- Sits on the end of a clamp screw and presses a round punch shank into a 90° V. It must not mark a ground shank.
- Shanks are 4 to 25 mm in diameter. The smallest has its top only 4.8 mm above the V's apex, so the part has to reach down between the flanks.
- Clamp screw: M6, on the V's centre plane, entering the part by 6 mm.
- Clamp force: 1.5 kN.
- Coolant and grit; replaced when worn.
- 1,000 a year, plus spares.

Brass is softer than a hardened shank, so the pad takes the marks. C360 turns quickly from bar, which suits a part that gets replaced.

The smallest shank shapes the nose. The pad is 10 mm across. With a square end it would meet the V's flanks 5 mm above the apex and never touch a 4 mm shank, whose top is at 4.8. A 1 mm chamfer at 45° matches the flanks and leaves an 8 mm face, which gets down to 4 mm.

The pad is 11 mm long. Its M6 thread is 7.5 mm deep, more than the screw's 6 mm, and the core hole ends at 9 mm, leaving a 2 mm floor behind the pressing face. The hole has to be finished with a flat-bottomed drill: the point of an ordinary 118° drill would go 1.5 mm deeper and leave only 0.5 mm in the middle. The upper edge has a 0.5 mm chamfer.

The part in CadQuery (millimetres):

```python
"""Pad."""

import cadquery as cq

EDGE = 0.5  # usual chamfer
PITCH = {3: 0.5, 4: 0.7, 5: 0.8, 6: 1, 8: 1.25, 30: 1.5}
CORE = {3: 2.5, 4: 3.3, 5: 4.2, 6: 5, 8: 6.8}
CLAMP_M = 6
PAD_D, PAD_L, PAD_EDGE = 10, 11, 1
PAD_TAP = 7.5

pad = (
    cq.Workplane("XY")
    .circle(PAD_D / 2)
    .extrude(PAD_L)
    .faces("<Z")
    .edges()
    .chamfer(PAD_EDGE)
    .faces(">Z")
    .edges()
    .chamfer(EDGE)
    .faces(">Z")
    .workplane()
    .hole(CLAMP_M, PAD_TAP)
    .faces(">Z")
    .workplane()
    .hole(CORE[CLAMP_M], PAD_TAP + 1.5 * PITCH[CLAMP_M])
)

result = pad
```
